Please design the removable back of a ball-shaped robot head. Behind it sits a lit face board that service staff must reach.

All sizes are from the ball's centre. The fixed front half has an outside radius of 122 mm and ends 0.5 mm in front of the middle plane; leave 1 mm between the halves. Inside the joint runs a hoop of 118.9 mm outside radius and 28 mm width, half of it behind the joint. It has four M3 threads 8 mm behind the middle plane, at 45° to the vertical, pointing at the centre.

Ear caps of 78 mm diameter seat on the hoop's flat sides, 115.5 mm out. The neck, 86 mm in diameter, ends 115.2 mm below the centre. No opening should show round ears or neck. It may be pushed by hand. 150 a year, painted.

The back must match a sphere, come off with four screws and take paint. Half a ball has no undercut, so it vacuum-forms well in ABS, and the tool is simple enough for 150 a year. It has twice the area of its mouth, so a wall of 3 mm takes sheet of about 6 mm.

Outside it continues the front's 122 mm radius. The hoop sets the inside at 119 mm, which makes the wall 3 mm and lets the rim lap 13.5 mm onto the hoop. A hand's push from the side or from above thus goes into the hoop and not into the screws. One from behind does load them, as they have 0.2 mm of play and the rim could slide almost 1 mm before it wedges on the hoop. At 200 N each screw takes 50 N, which puts about 6 MPa on the ABS at its hole; that is little. The four holes are 3.4 mm and point at the centre, so the screw heads sit square on the skin.

The sides are cut flat at 114.9 mm, 0.6 mm short of the ears' seat, and the underside at 114 mm, just above the neck. The openings are 70 mm for the ears and 78 mm for the neck. Both are smaller than what covers them, by 4 mm all round, so the openings stay hidden. A painted flat about 2 mm wide shows round each ear. The cuts thin the wall to 1.2 mm at the edge of the ear openings and to 1.6 mm at the neck's; ears and neck cover these edges.

CAD program (CadQuery, mm):

```python
"""Head rear."""

import math
import cadquery as cq

SEAM = 1
HEAD_R, HEAD_WALL = 122, 3
HEAD_SIDE, HEAD_UNDER = 115.5, 114  # flats for the ears and the neck, from the centre
EAR_GAP, EAR_OPENING, NECK_OPENING = 0.6, 70, 78
HEAD_SCREW_Y, HEAD_SCREW_ANGLES = 8, (45, 135, 225, 315)
CLEAR = {3: 3.4, 4: 4.5, 5: 5.5, 6: 6.6, 8: 9}  # clearance holes by screw size


def radial(angle):
    """The way from the head's centre to one of its screws."""
    across = math.sqrt(HEAD_R**2 - HEAD_SCREW_Y**2)
    return cq.Vector(across * math.cos(math.radians(angle)), HEAD_SCREW_Y, across * math.sin(math.radians(angle))).normalized()


zone = (
    cq.Workplane("XY")
    .box(2 * (HEAD_SIDE - EAR_GAP), 200 - SEAM / 2, HEAD_UNDER + 200, centered=(True, False, False))
    .translate((0, SEAM / 2, -HEAD_UNDER))
)
ears = cq.Workplane("ZY").circle(EAR_OPENING / 2).extrude(HEAD_R, both=True)
neck = cq.Workplane("XY").circle(NECK_OPENING / 2).extrude(-HEAD_R)

head = (
    cq.Workplane("XY")
    .sphere(HEAD_R)
    .cut(cq.Workplane("XY").sphere(HEAD_R - HEAD_WALL))
    .rotate((0, 0, 0), (0, 0, 1), -90)
    .intersect(zone)
    .cut(ears)
    .cut(neck)
)

for a in HEAD_SCREW_ANGLES:
    screw = cq.Workplane(cq.Plane(origin=(0, 0, 0), normal=radial(a))).circle(CLEAR[3] / 2).extrude(200)
    head = head.cut(screw)

result = head
```
